During a short circuit, a breaker pole lets 255 A flow through a resistor while a breaker downstream clears the fault. If the fault stays, this part must trip the pole by heat alone: not within 30 ms, but before 100 ms. It must also trip if the resistor stays hot under a smaller current.

- Trip bar: its end face is the datum, 4 mm wide, 3 mm high and touched at rest. The latch lets go after about 1.3 mm of push.
- Resistor case: its end is 8 mm behind the datum, on the trip bar's side. A slot 1.7 mm high, open to one side, has its middle 35.7 mm below the trip bar's. The slot is 2.95 mm deep, and its floor is level with the middle of the trip bar's width. The case is filled with cement and may reach 140 °C.
- The resistor's 1.3 mm wire ends inside, 10.8 mm behind the datum, just under the slot's middle, to be welded on.
- A flexible lead takes the current off about 5 mm below the trip bar's middle.
- A live copper bar stands 3.4 mm beyond the datum.
- 300,000 a year.

Tripping in under 100 ms leaves no time for heat to creep in from outside, so the strip heats itself. It is only 2 mm wide and 1.5 mm thick, in a bimetal of high resistance, 1.1 µΩm. At 255 A that is 85 A/mm², and in 40 ms it warms by 1.1e-6 x (85e6)² x 0.04 / 3.7e6 = 86 K.

The upright is free over 35.7 mm to the trip bar. It then bends by 20.8e-6 x 86 x 35.7² / 1.5 = 1.5 mm. The 8 mm of foot outside the case tilts it too, which adds 2 x 20.8e-6 x 86 x 8 x 35.7 / 1.5 = 0.7 mm. The latch needs 1.3 mm of these 2.2 mm, so without load the strip would trip in 40 x 1.3 / 2.2 = 24 ms, which is too soon.

The force on the trip bar takes part of the travel, about 0.33 mm for each newton. To hold the trip off for 30 ms it must take 0.35 mm, so it must be at least 1.1 N, and the delay has to be tested. If it is too short, the strip must be 2.3 mm wide: it then warms more slowly by (2.3 / 2)², and needs 31 ms even without load.

For the slower case, 11.5 mm of the foot is potted in the resistor's case, less than 0.5 mm from the winding, and takes up its heat.

The strip is stamped and bent once, with an inside radius of 1.8 mm, a little over its thickness. The layer that expands more lies on the outside of the bend, so that heat bends the strip toward the trip bar. At rest it just touches the trip bar, so no travel is lost.

The model, in CadQuery:

```python
"""Bypass bimetal. Its foot is potted with the resistor, so it trips on the resistor's heat as well as on its own current.

The trip bar's end face is at x = 85.5, with its middle at y = 63.7 and z = 20; y points up, and the resistor lies toward -x."""

import cadquery as cq

BIMETAL_X = 85.5
BYPASS_BIMETAL = dict(path=[(66, 28), (BIMETAL_X + 0.75, 28), (BIMETAL_X + 0.75, 64)], thick=1.5, radius=1.8, z=(20, 22))


def strip(path, thick, radius, z):
    """Strip with one square bend, from along x to along y; the radius is that of the inside of the bend."""
    (x_start, _), (x, y), (_, y_end) = path
    half = thick / 2
    outer, inner = (x + half, y - half), (x - half, y + half)
    return (
        cq.Workplane("XY", origin=(0, 0, z[0]))
        .polyline([(x_start, y - half), outer, (x + half, y_end), (x - half, y_end), inner, (x_start, y + half)])
        .close()
        .extrude(z[1] - z[0])
        .edges("|Z")
        .edges(cq.selectors.NearestToPointSelector((*outer, z[0])))
        .fillet(radius + thick)
        .edges("|Z")
        .edges(cq.selectors.NearestToPointSelector((*inner, z[0])))
        .fillet(radius)
    )


sizes = BYPASS_BIMETAL

result = strip(**sizes)
```
